Eight battery cells stand in a row and are joined in series. Each link bridges two neighbours, alternately on the left and right side of the row.
- Terminals: flat 16 mm aluminium bosses with M6 threads, 39.5 mm apart, level with each other.
- Surroundings: inside a sealed hull, which sweats in the cold.
- Current: 15 A at most, continuous.
- Fixing: one M6 × 8 button-head screw per terminal, with 8 mm of thread below the boss's top face.
- An insulating cover lies 10 mm above the bosses.
- The next link on the same side begins at a terminal 39.5 mm further on. Keep at least 15 mm of air between them.
- Cell positions vary by a few tenths of a millimetre.
- 35 a year.

A flat copper strip does this without a bend, so it is laser-cut from 2 mm sheet and tumbled to take off the burrs. Where the hull sweats, bare copper corrodes the aluminium bosses, and the joints gain resistance and warm up. So after tumbling, the links are tin-plated all over, about 0.01 mm thick, which the holes have room for.

Its width is 18 mm, so it covers the whole 16 mm boss. Beside a hole, (18 − 6.6) × 2 = 22.8 mm² of copper remains. Fifteen amperes is then 0.66 A/mm², and the link stays cool.

The 6.6 mm holes give the screws 0.3 mm all round for cells that sit slightly off pitch. With 2 mm under its head, an M6 × 8 screw still has 6 mm of thread in the terminal.

The ends are full rounds about the holes. That makes the link 57.5 mm long and leaves 21.5 mm to the next one on the same side, with no corner to cut the wiring.

CAD program (CadQuery, mm):

```python
"""Cell link."""

import cadquery as cq

CLEARANCE = {3: 3.4, 4: 4.5, 5: 5.5, 6: 6.6, 8: 9.0, 10: 11.0}


def pair_of(dx, centre=(0, 0)):
    return [(centre[0] + i * dx / 2, centre[1]) for i in (1, -1)]


CELL = (39, 148, 105)
LINK_T = 2  # copper sheet; tin-plated all over after tumbling, about 0.01 thick
LINK_WIDTH = 18
SEPARATOR_T = 0.5
CELL_PITCH = CELL[0] + SEPARATOR_T

result = (
    cq.Workplane("XY")
    .slot2D(CELL_PITCH + LINK_WIDTH, LINK_WIDTH)
    .pushPoints(pair_of(CELL_PITCH))
    .circle(CLEARANCE[6] / 2)
    .extrude(LINK_T)
)
```
